This part joins the roof grille of a clean-air cabinet to the fan's inlet and to the pressure box below. It also houses a washable foam and carries the fan.

Datum: the fan's axis and the flat top of the pressure box, z up.

- Pressure box: 1.5 mm steel with a 250 mm round mouth on the axis.
- Roof: underside at z 30.6, grille 254×265 mm. Four M5 screws come down at x ±165, y ±135.
- Inlet ring: its 196 mm flange lies against this part from below, at z 0. Its bell opens to 164 mm.
- Finger guard 294×294×23 mm, with foam 297.6×297.6×5 mm on top. The foam lifts straight out once the roof is off.
- Fan: four M4 studs come up through the pressure box at x ±137, y ±28, and carry 18 N in all.

Air: 487 m³/h of dusty room air at 10 to 40 °C. Quantity: 1,000 a year.

A square tray with outward lips suits this: the walls enclose the grille, the floor carries ring and fan, and nothing overhangs the foam when it is lifted out. It is 1.2 mm DC01, laser-cut, bent, spot-welded to the pressure box and powder-coated.

- **Walls.** At 300 mm outside they leave 297.6 mm inside, so the foam fills the tray to its edges and little air passes round it. The height of 30.6 mm brings the lips up to the roof. Guard and foam take 28 mm of the 29.4 mm above the floor.
- **Floor hole.** It is 164 mm, where the ring's bell begins. That leaves (196 − 164)/2 = 16 mm of flange all round for spot welds.
- **Lips.** The side lips are 26 mm wide, because the roof screws stand 15 mm outside the walls. Front and rear lips carry no screws and are 12 mm.
- **Threads.** Sheet this thin holds too few turns, so the holes take pressed nuts: 6.4 mm for M5 and 5.4 mm for M4.

The model, in OpenSCAD:

```openscad
// Intake tray.

$fn = 96;

HEIGHT = 681;
SHEET = 1.2;
THIN = 1;
SEAM = 0.2;  // at box corners
CLINCH_4 = 5.4;  // shank
CLINCH_5 = 6.4;
HOOD_H = 172;
HOOD_Z = HEIGHT - HOOD_H;
ROOF = HEIGHT - SHEET;
CEILING = HOOD_Z + SHEET;
TOP_SCREW_PITCH = [330, 270];
PILLAR_H = 55;
SEAT_Z = CEILING + THIN;
FLANGE_Z = SEAT_Z + PILLAR_H;
PLENUM_H = 83;
PLENUM_T = 1.5;
TRAY = 300;
TRAY_LIPS = [12, 26, 12, 26];  // outward, at -y, +x, +y, -x
TRAY_Z = FLANGE_Z + PLENUM_H;
RING_THROAT = 144;
RING_BELL = 10;
BRACKET_PITCH = [274, 56];

module grid(pitch) {
    for (i = [-1, 1], j = [-1, 1])
        translate([i * pitch[0] / 2, j * pitch[1] / 2]) children();
}

// Holes on a grid, through the sheet near height z.
module pierce(pitch, z, d) {
    grid(pitch) translate([0, 0, z]) cylinder(d = d, h = 24, center = true);
}

// Rectangle from the origin, with its corner there rounded.
module rounded(a, b, r) {
    hull() {
        translate([r, r]) circle(r);
        translate([a - r, 0]) square([r, b]);
        translate([0, b - r]) square([a, r]);
    }
}

// Section of sheet bent at a right angle: outer corner at the origin, legs along +x and +y.
module folded(a, b, t) {
    difference() {
        rounded(a, b, 2 * t);
        translate([t, t]) rounded(a, b, t);
    }
}

// Folded tray with outward lips.
module pan(length, width, height, lips, t = SHEET) {
    knee = 2 * t;
    leg = 2 * knee + t / 2;
    translate([knee - length / 2, knee - width / 2, 0])
        cube([length - 2 * knee, width - 2 * knee, t]);
    for (side = [0 : 3]) {
        between = side % 2;  // these walls are bent first
        half = (between == 1 ? width : length) / 2;
        reach = (between == 1 ? length : width) / 2;
        bend = half - knee;
        wall = half - between * (t + SEAM);
        rotate(90 * side) {
            rotate([90, 0, 90]) linear_extrude(2 * bend, center = true) {
                translate([-reach, 0]) folded(leg, leg, t);
                translate([t - reach, height]) rotate(180) folded(lips[side] + t, leg, t);
            }
            translate([-wall, -reach, knee]) cube([2 * wall, t, height - 2 * knee]);
        }
    }
}

difference() {
    pan(TRAY, TRAY, ROOF - TRAY_Z, TRAY_LIPS);
    translate([0, 0, -1]) cylinder(r = RING_THROAT / 2 + RING_BELL, h = SHEET + 2, $fn = 192);
    pierce(TOP_SCREW_PITCH, HEIGHT - TRAY_Z, CLINCH_5);
    pierce(BRACKET_PITCH, -PLENUM_T, CLINCH_4);
}
```
